- Job: shield a brittle magnetic ring from the pull of the wire wound round it, and insulate the two from each other.
- Datum: the ring's axis and the outside of the trough's floor.
- Ring inside: 76.5 mm bore, 88.5 mm outside, 30 mm long. Pressing on it spoils its magnetic properties.
- A lid closes the open end; it has two locating rings 0.5 mm deep, at radii 37.7 to 38.7 and 43.8 to 44.8 mm, and needs 0.3 mm of air over the magnetic ring.
- Wound outside with 60 turns of three 0.8 mm strands.
- Room for the trough: radii 35.9 to 46.5 mm.
- Surroundings: −45 to +45 °C, inside a closed case, with a few kelvin of self-heating.
- 30,000 a year.

A ring-shaped channel carries the wire's pull round the magnetic ring instead of through it. Flame-retardant PA6 moulds well in thin walls and insulates, so 1 mm is used throughout.

The channel leaves 0.4 mm at each side of the ring at the floor, so the nylon doesn't press on it when it swells with moisture or shrinks in the cold. Its height is the sum of the parts inside: 1 mm floor, 30 mm ring, 0.3 mm air and 0.5 mm for the lid's rings, 31.8 mm in all.

All walls lean by 0.6°, so the part leaves a mould that opens at the rim. The two outer floor edges are rounded to 1.2 mm, which keeps the 0.8 mm strands from turning over a sharp corner.

The part in CadQuery (millimetres):

```python
"""Core trough."""

from math import radians, tan
import cadquery as cq

DRAFT = 0.6
CORE_ID, CORE_OD, CORE_H = 76.5, 88.5, 30
BOX_WALL = 1
BOX_R = 1.2
SPIGOT_H = 0.5
LID_PLAY = 0.3
BOX_PLAY = 0.4  # the nylon doesn't press on the ribbon when it swells or is cold
TROUGH_H = BOX_WALL + CORE_H + LID_PLAY + SPIGOT_H
FLARE = TROUGH_H * tan(radians(DRAFT))
BOX_RI = CORE_ID / 2 - BOX_PLAY - BOX_WALL - FLARE
BOX_RO = CORE_OD / 2 + BOX_PLAY + BOX_WALL + FLARE

trough = (
    cq.Workplane("XZ")
    .polyline([(BOX_RI + FLARE, 0), (BOX_RO - FLARE, 0), (BOX_RO, TROUGH_H), (BOX_RI, TROUGH_H)])
    .close()
    .revolve(360, (0, 0), (0, 1))
    .faces("<Z")
    .edges()
    .fillet(BOX_R)
)

inner, outer = BOX_RI + BOX_WALL, BOX_RO - BOX_WALL
channel = (
    cq.Workplane("XZ")
    .polyline([(inner + FLARE, BOX_WALL), (outer - FLARE, BOX_WALL), (outer, TROUGH_H), (inner, TROUGH_H)])
    .close()
    .revolve(360, (0, 0), (0, 1))
)

result = trough.cut(channel)
```
